What keeps a drive pinion from walking off its shaft? This part does, together with one M10 button-head screw in the shaft's end.

- Pinion: bore 32 mm. Its keyway is 10 mm wide and reaches 19.3 mm from the axis. The key must not creep out either.
- The shaft ends 0.5 mm inside the pinion's face.
- The pinion's teeth are helical. At the drive's peak they push it towards the screw with 4.0 kN.
- Room: other parts begin 29 mm from the axis, and a moving ram passes 13 mm in front of the pinion's face. The screw's head is 5.5 mm high.
- It is taken off whenever the pinion is changed.
- Two per machine, 120 a year.

The washer must press on the pinion and not on the shaft, and the 0.5 mm step sees to that. It also has to cover the keyway, whose corners lie 19.9 mm from the axis. An outside diameter of 42 mm covers them by about 1 mm and stays 8 mm clear of the neighbours.

In depth, 13 mm less the 5.5 mm head leaves 7.5 mm. A thickness of 4 mm keeps 3.5 mm of air before the ram. The thrust alone bends the disc across its diameter with roughly 180 MPa. The screw's own pull bends it too: an M10 tightened in full pulls with some 27 kN, which would ask about 1,200 MPa and dish the disc for good. So the screw gets only 12 N m, with medium thread locker, and the assembly drawing must say so. That pulls with about 6 kN, enough to hold the pinion against the shaft's shoulder at the full thrust, and bends the disc with 270 MPa. Mild steel yields at 235 MPa and C45 at 305 MPa or more, so I take C45.

It is turned from bar, drilled 11 mm for the M10, parted off and faced, so both sides are flat and parallel. The outer edge in front has a 0.5 mm chamfer for the fingers. Blackening adds no thickness that would matter.

CAD program (CadQuery, mm):

```python
"""End washer."""

import cadquery as cq

END_WASHER = (42, 4)
EDGE = 0.5  # chamfer on turned pieces
CLEAR = {4: 4.5, 5: 5.5, 6: 6.6, 8: 9, 10: 11, 12: 13.5, 16: 17.5, 20: 22}

r, thick = END_WASHER[0] / 2, END_WASHER[1]
washer = (
    cq.Workplane("XY")
    .circle(r)
    .circle(CLEAR[10] / 2)
    .extrude(thick)
    .faces("<Z")
    .edges(cq.selectors.RadiusNthSelector(-1))
    .chamfer(EDGE)
)

result = washer
```
